- A platform over the batteries of a survey drone for its autopilot, satellite receiver and two antennas.
- Datum: hub centre, x forward.
- Stands on four posts at (±18, ±78.5), each tapped M3. Battery straps pass 2 mm below its underside, and the packs need the 3.3 mm between them and the deck to be lifted in.
- Autopilot: 54 x 39 mm, taped down at x = 22. Receiver: 44 x 36 mm, taped down at x = -66.5. Both on the centre line.
- Antenna masts at x = -108 and -25, 25 mm across, each held by two M3 screws from above at y = ±16.5. There is no room for nuts below.
- Leads rise beside the batteries at both sides, within 9 mm of x = 0, and turn in over the deck.
- Room under the cover: an oval of 220 x 170 mm centred at x = -11, fuller than an ellipse (a superellipse with exponent 3.1).
- Load: 0.2 kg in all at 3 g. Needed: 20 a year.

All the devices lie on the centre line, while the posts stand far out at the sides and leads must come up between them. So the deck is a 44 mm wide spine from x = -114 to 51, with four fingers, 8 mm wide, reaching out to the posts. The fingers of a side leave 28 mm between them for the leads.

The packs need the gap below the deck to go in, so the mast screws cannot have nuts. They go into M3 threads in the deck itself, and for that I take 2.5 mm of 7075-T6, which gives five turns of thread. The same plate holds the two antennas at a fixed distance of 83 mm, which a heading measurement needs.

It is milled from flat sheet in one set-up, with rounded inner corners where fingers meet the spine. Two windows of 34 x 20 mm under autopilot and receiver save weight and leave a rim for the tape. The post holes are 3.4 mm, clear for M3.

The model, in FreeCAD:

```python
"""Avionics deck."""

import math

import FreeCAD as App
import Part
from FreeCAD import Vector

SIDES = (1, -1)
M3_CLEAR = 3.4
ANTENNA_X = (-108, -25)
MAST_EAR_Y = 16.5
DECK_T = 2.5
DECK_POST, DECK_ENDS, DECK_W, FINGER_W = (18, 78.5), (-114, 51), 44, 8
AUTOPILOT_X = 22
RECEIVER_X = sum(ANTENNA_X) / 2


def four(x, y):
    return [(sx * x, sy * y) for sx in SIDES for sy in SIDES]


def outline(corners):
    """A face through corners (x, y, radius)."""
    points = [Vector(x, y, 0) for x, y, r in corners]
    arcs = []
    for i, (x, y, r) in enumerate(corners):
        p = points[i]
        u = (points[i - 1] - p).normalize()
        v = (points[(i + 1) % len(points)] - p).normalize()
        half_angle = u.getAngle(v) / 2
        t = r / math.tan(half_angle)
        middle = p + (u + v).normalize() * (r / math.sin(half_angle) - r)
        arcs.append((p + u * t, middle, p + v * t))
    edges = []
    for i, (start, middle, end) in enumerate(arcs):
        edges.append(Part.Arc(start, middle, end).toShape())
        edges.append(Part.LineSegment(end, arcs[(i + 1) % len(arcs)][0]).toShape())
    return Part.Face(Part.Wire(edges))


def both_sides(half):
    """Corners above the x axis, followed by their mirror images."""
    return half + [(x, -y, r) for x, y, r in reversed(half)]


DECK_HOLES = four(*DECK_POST)
MAST_SCREWS = [(x, s * MAST_EAR_Y) for x in ANTENNA_X for s in SIDES]


def deck_plan():
    """A spine with two fingers on each side; the leads come up between them."""
    (rear, front), (x, y), side, w = DECK_ENDS, DECK_POST, DECK_W / 2, FINGER_W / 2
    half = [(front, side, 4), (x + w, side, 6), (x + w, y + w, 3.5), (x - w, y + w, 3.5), (x - w, side, 6), (w - x, side, 6), (w - x, y + w, 3.5), (-x - w, y + w, 3.5), (-x - w, side, 10), (rear, side, 5)]
    plan = outline(both_sides(half))
    for cx in (AUTOPILOT_X, RECEIVER_X):
        plan = plan.cut(outline(both_sides([(cx + 17, 10, 5), (cx - 17, 10, 5)])))
    return plan.Faces[0]


deck = deck_plan().extrude(Vector(0, 0, DECK_T))
for places, d in ((DECK_HOLES, M3_CLEAR), (MAST_SCREWS, 3)):
    for x, y in places:
        deck = deck.cut(Part.makeCylinder(d / 2, DECK_T, Vector(x, y, 0)))

result = deck
Part.show(result)
```
